- In a lift mast's inner stage, steadies the head of an upright cylinder and anchors two lifting chains.
- Datum: x forward, y from the mast's centre line, z from the floor with the mast lowered. Top face at z 1,020.
- Cylinder: 85 mm diameter, axis at x 1,133, y 0.
- Mast rails: inner edges at y +-176, rear faces at x 1,058.
- Chain anchors: M16 studs at x 1,083, y +-70. Each pulls upward with up to 17.3 kN, when the lift jams at relief pressure. Round each stud a shoulder, 21 x 30 with the 30 along y, sits on the top face.
- An upright tie, 12 x 60, stands on the part from rail to rail, x 1,058 to 1,070, and shares the pull.
- A fork carriage rises past in front. With the hoses that run beside the part, it takes up the room ahead of x 1,073 beyond y +-92. Between, its rear edge is at x 1,163, and at x 1,185 within y +-26.
- 150 a year.

The passing carriage draws the outline. Towards the rails only a strip 12 wide fits, ending at x 1,070, 3 short of the carriage. Between y +-88 the plate widens to x 1,160, and to 1,182 in a nose round the cylinder, again about 3 clear.

That narrow strip settles the rest. At 25 thick and alone, it would see 17,300 x 88 / 1,250 = 1,200 MPa and fail. Joined to the tie above, it becomes a section 12 x 85, and the same moment gives 105 MPa. The studs also pull 19 in front of the strip's middle, which twists it: 17,300 x 19 / (0.303 x 85 x 12 x 12) = 89 MPa of shear. Together they make about 190 MPa, against a yield of 345. So the plate must be welded to the tie along its length, as well as to the rails.

Strip and tie are flush, front and rear, and between square edges a fillet finds no corner. So the plate has bevels of 4 x 45 degrees along the top of its rear edge and of both strips' front edges, and down the front and rear of both ends. The tie's ends meet the rails just as flush, and must hold there too: I ask its designer for the same bevels down the front and rear of both.

The welds fill the bevels and leave the middle 4 of the 12 open. At the rails that raises the bending to 105 x 12 / 8 = 158 MPa and the twist's shear to 89 x 27 / 26 = 92 MPa, together about 225, still well under the yield. The welds are dressed flush, to keep the 3 to the carriage. Between the strips the tie's front stays unwelded, since the anchors' shoulders stand 2.5 from it.

I plasma-cut the outline from S355. The three holes are machined: through 25 mm, plasma tapers by up to about 1 mm, and it makes no clean hole narrower than the plate is thick. The 86 mm hole leaves 0.5 all round the cylinder, which steadies it without gripping. Holes of 17.5 take the M16 studs. The bevels down the ends are cut with the outline. Those along the top are milled with the holes, and may run out at the strips' inner corners.

The part in CadQuery (millimetres):

```python
"""Free stay."""

import cadquery as cq

RAIL = (130, 44, 14)
RAIL_X = 1052
RAIL_Y = 312
STEP_X, STEP_Y = 3, 46
RAIL_REAR = [RAIL_X + k * STEP_X for k in range(3)]
RAIL_BACK = [RAIL_Y - k * STEP_Y for k in range(3)]
INNER_GAP = RAIL_BACK[2] - RAIL[1]
TIE_T = 12
SHEAVE_R = 50
FREE_X = 1133
FREE_BARREL = 85
FREE_Y = 70
FREE_STAY_Z = 1020
FREE_STAY_T = 25
BEVEL = 4  # by 45 degrees, for the welds to rails and tie

x = RAIL_REAR[2]
half = [
    (x, INNER_GAP - BEVEL),
    (x + BEVEL, INNER_GAP),
    (x + TIE_T - BEVEL, INNER_GAP),
    (x + TIE_T, INNER_GAP - BEVEL),
    (x + TIE_T, 88),
    (1160, 88),
    (1160, 48),
    (1182, 25),
]
top = cq.Workplane("XY", origin=(0, 0, FREE_STAY_Z))

stay = top.polyline(half + [(u, -v) for u, v in reversed(half)]).close().extrude(-FREE_STAY_T)
stay = stay.edges("|Z and >X").fillet(20)
stay = (
    stay.edges("|Z")
    .filter(lambda e: abs(e.Center().x - 1160) < 0.1 and abs(abs(e.Center().y) - 88) < 0.1)
    .fillet(10)
)

# Bevels under the tie: behind it from rail to rail, ahead of it on both strips; the cuts run on past the ends
reach = 2 * INNER_GAP
for u, way, y in ((x, BEVEL, 0), (x + TIE_T, -BEVEL, 88 + reach), (x + TIE_T, -BEVEL, -88 - reach)):
    stay = stay.cut(
        cq.Workplane("XZ", origin=(0, y, 0))
        .polyline([(u, FREE_STAY_Z), (u + way, FREE_STAY_Z), (u, FREE_STAY_Z - BEVEL)])
        .close()
        .extrude(reach, both=True)
    )

result = (
    stay.copyWorkplane(top)
    .pushPoints([(FREE_X, 0)])
    .hole(FREE_BARREL + 1)
    .copyWorkplane(top)
    .pushPoints([(FREE_X - SHEAVE_R, -FREE_Y), (FREE_X - SHEAVE_R, FREE_Y)])
    .hole(17.5)
)
```
